- One of two bearings for the pivot shaft of a duct crawler's leg; it also keeps dust out of the pivot box.
- Datum: the box's outer side face. The seat is a 23 mm bore from there inward.
- Shaft journal: 17.94 mm, swinging 54 degrees, slowly and seldom.
- A crank on the shaft has its side face 20 mm inside the datum. The bush should keep it in the middle.
- An arm turns with the shaft, its inner face 1.1 mm outside the datum.
- Seal to be used: O-ring 18 x 1.5 mm.
- Radial load: about 1.4 kN in service, 4.2 kN for a moment in the worst case.
- The shaft is in place before the bush goes in over its end.
- Number needed: 240 a year.

Slow, rare swinging under a moderate load suits a dry plastic bearing. Acetal takes up little moisture and turns cleanly, and a turned bush can hold the seal as well, which a standard bush does not.

The outside is 23.06 mm for a press fit. A plastic bush closes by its whole interference, so the bore is turned to 18.1 mm and ends at about 18.04 mm, which leaves 0.1 mm on the journal.

The body reaches 19.8 mm inward and stops 0.2 mm short of the crank, so a pair of bushes centres it. The flange, 26 mm wide and 1 mm thick, stops the bush at the box and leaves 0.1 mm to the arm.

The O-ring's groove lies 3 mm inside the face, so dirt is stopped before it reaches most of the bearing length. About 18 mm of bore carry the load: 1,400 / (18 x 18) = 4.3 MPa, and 13 MPa in the worst case.

The part in build123d (millimetres):

```python
"""Shaft bush."""

from build123d import *

GROOVE_W = 2
CORD = 1.5
FORK_T = 16
BOX_HALF = 28
SHAFT_D = 18
SHAFT_BUSH_D = 23
SHAFT_BUSH_FLANGE = (26, 1)
SHAFT_BUSH_PRESS, SHAFT_BUSH_WIDER = 0.06, 0.1  # pressed in, the acetal bush's bore closes by its whole interference


def half_section(points):
    """A turned piece's section, from (radius, z) corners."""
    return Face(Wire.make_polygon([(r, 0, z) for r, z in points]))


def sealed_bush(bore, d, length, flange, groove_at, wider=0):
    """Corners of a flanged bush with an O-ring groove in its bore; the flange stands on z = 0."""
    a, b, root, (flange_d, t) = (bore + wider) / 2, d / 2, bore / 2 + 0.85 * CORD, flange
    return [(a + 0.5, -length), (b - 0.4, -length), (b, 1 - length), (b, 0), (flange_d / 2, 0), (flange_d / 2, t), (a + 0.3, t), (a, t - 0.3),
            (a, groove_at + GROOVE_W / 2), (root, groove_at + GROOVE_W / 2), (root, groove_at - GROOVE_W / 2), (a, groove_at - GROOVE_W / 2), (a, 0.5 - length)]


SHAFT_SEAL_AT = -3
SHAFT_BUSH = sealed_bush(SHAFT_D, SHAFT_BUSH_D + SHAFT_BUSH_PRESS, BOX_HALF - FORK_T / 2 - 0.2, SHAFT_BUSH_FLANGE, SHAFT_SEAL_AT, SHAFT_BUSH_WIDER)
section = SHAFT_BUSH

with BuildPart() as piece:
    revolve(half_section(section), Axis.Z)

result = piece.part
```
